A gearmotor pushes a long boom in and out by a rack on the boom's side. Needed: the gear between them, 60 a year.

- The rack has module 2, a pressure angle of 20 degrees and a width of 20 mm. Counted from the shoulder of the gearbox shaft, it lies from 24 to 44 mm, and the boom's wall begins at 44.
- The shaft is 18 in diameter and 41 long beyond the shoulder, with a 6 mm key.
- The shaft's axis can be set 18 to 22 mm from the rack's pitch line.
- At 8.75 rpm the boom must run at least 1,000 mm/min. Torque up to 60 N m, both ways.
- The gear, on its gearbox, is put in through a 60 mm hole.
- Open, greased, some dust.

With 20 teeth the pitch radius is 20 mm, in the middle of the setting range, and 8.75 rpm gives 1,100 mm/min. Fewer than 19 teeth would miss the speed.

60 N m then means 3 kN at the teeth. They are 20 mm wide and stop 2 mm short of the boom's wall, so 18 mm mesh. The root stress is about 3,000 / (18 x 2 x 0.32) = 260 MPa, which is why I take 42CrMo4. The tips measure 44 mm and pass the 60 mm hole.

A hub, 22 long, bridges the gap to the shoulder. Its 34 mm diameter is just under the teeth's 35 mm root circle, so the hob runs out freely over it. The keyway leaves 5.2 mm of hub. An M6 thread opposite the keyway, 9 mm from the shoulder, takes a set screw that stops the gear sliding off. The teeth are about 0.08 mm thinner than half the pitch, which gives some backlash.

CAD program (build123d, mm):

```python
"""Pinion."""

import math
from build123d import *

X = Vector(1, 0, 0)
Y = Vector(0, 1, 0)
KEYS = {6: (6, 3.5, 2.8), 10: (8, 5, 3.3), 12: (8, 5, 3.3)}  # DIN 6885 by width: height, depth in the shaft, depth in the hub
module = 2
pinion_teeth = 20
pinion_width = 20
pinion_hub = (34, 22)
pinion_bore = 18
backlash = 0.15
pinion_r, pinion_key = module * pinion_teeth / 2, (6, 32)


def face_at(origin, normal, x_dir=None):
    return Plane(origin, x_dir=x_dir or (Y if abs(Vector(normal).X) > 0.5 else X), z_dir=normal)


def top(z):
    return Plane.XY.offset(z)


def drill(plane, spots, diameter, depth):
    """Plain holes, and through threads at their major diameter."""
    with Locations(plane), Locations(*spots):
        Cylinder(diameter / 2, depth, align=(Align.CENTER, Align.CENTER, Align.MAX), mode=Mode.SUBTRACT)


def block(xs, ys, zs, mode=Mode.ADD):
    with Locations((sum(xs) / 2, sum(ys) / 2, sum(zs) / 2)):
        Box(*(abs(b - a) for a, b in (xs, ys, zs)), mode=mode)


def hub_keyway(bore, width, start, end):
    block((0, bore / 2 + KEYS[width][2]), (-width / 2, width / 2), (start, end), Mode.SUBTRACT)


def pinion_outline():
    angle, step = math.radians(20), 360 / pinion_teeth
    base, root, tip = pinion_r * math.cos(angle), pinion_r - 1.25 * module, pinion_r + module
    involute = lambda a: math.tan(a) - a
    half = lambda r: (math.pi * module - backlash) / 4 / pinion_r + involute(angle) - involute(math.acos(min(base / r, 1)))
    flank = [Vector(r, 0).rotate(Axis.Z, math.degrees(half(r))) for r in (root, *(base + (tip - base) * (k / 5) ** 1.5 for k in range(6)))]
    with BuildSketch() as sketch:
        with BuildLine():
            for k in range(pinion_teeth):
                rise, fall, onward = ([Vector(p.X, s * p.Y).rotate(Axis.Z, turn * step) for p in flank] for s, turn in ((-1, k), (1, k), (-1, k + 1)))
                for side in (rise, fall):
                    Line(*side[:2])
                    Spline(*side[1:])
                RadiusArc(rise[-1], fall[-1], -tip)
                RadiusArc(fall[0], onward[0], -root)
        make_face()
    return sketch.sketch


pinion_screw_z = 9

length = pinion_hub[1] + pinion_width
with BuildPart() as pinion:
    Cylinder(pinion_hub[0] / 2, pinion_hub[1], align=(Align.CENTER, Align.CENTER, Align.MIN))
    with BuildSketch(top(pinion_hub[1])):
        add(pinion_outline())
    extrude(amount=pinion_width)
    drill(top(length), [(0, 0)], pinion_bore, length)
    hub_keyway(pinion_bore, pinion_key[0], 0, length)
    drill(face_at((-pinion_hub[0] / 2, 0, pinion_screw_z), -X), [(0, 0)], 6, pinion_hub[0] / 2)

result = pinion.part
```
